A vertical robot arm slides past a head plate. When it rises too far, a buffer on the arm must meet something fixed to that plate. The only free lane is between the arm's guide rail and its rack.

Data, with distances from the head plate's face toward the arm, and sideways from the middle of the lane:

- The arm's face is at 28 mm. Beside the rail it has a lip 2.5 mm high that reaches 3 mm into the lane.
- A steel cam, 3 mm thick, lies on the arm in the lane and passes the dog in normal work.
- Rail and rack leave a lane 16 mm wide.
- The buffer is 20 mm in diameter and comes from below. Its axis is at 14 mm, and 2 mm toward the rail.
- The head plate is 15 mm of aluminium, open from behind.
- A hit is 8 J at most. Reckon with a peak of 1.4 kN, upward.

400 are needed a year.

The lane sets the section. At 14 mm wide the dog has 1 mm on each side to rail and rack. At 24 mm high it ends 4 mm from the arm's face, which lets the 3 mm cam pass with 1 mm to spare and clears the rail's lip by 1.5 mm. These are small gaps, but they run along ground guides, and a lower dog would cover less of the buffer. As it is, the buffer's full height and 14 of its 20 mm of width meet the end face.

The buffer pushes 14 mm away from the plate, so 1.4 kN makes a tipping moment of 20 N·m. The dog is therefore 30 mm long, with two M5 threads in line, 14 mm apart. Reckoned about the dog's upper edge, the lower screw takes about 0.8 kN. The screws come from behind through the head plate, so no head stands in the lane.

Milled from 6061-T6 bar and anodised, it has 1 mm corner radii, which keep the striking face nearly whole.

The part in FreeCAD (millimetres):

```python
"""Y dog. Reaches between the arm's rail and rack to meet its lower buffer."""

import FreeCAD as App
import Part
from FreeCAD import Vector

Y = Vector(0, 1, 0)
Y_DOG_SIZE = (14, 24, 30)
Y_DOG_SCREWS = 14


def row(count, pitch, middle=0):
    return [middle + pitch * (k - (count - 1) / 2) for k in range(count)]


def drill(part, d, depth, way, points):
    """Cut holes into a face whose outward normal is way."""
    return part.cut([Part.makeCylinder(d / 2, depth, p, way * -1) for p in points])


width, height, length = Y_DOG_SIZE
part = Part.makeBox(width, height, length, Vector(-width / 2, -height, -length / 2))
part = part.makeFillet(1, [e for e in part.Edges if abs(e.CenterOfMass.y + height / 2) < 1e-6])
part = drill(part, 5, height, Y, [Vector(0, 0, z) for z in row(2, Y_DOG_SCREWS)])

result = part
Part.show(result)
```
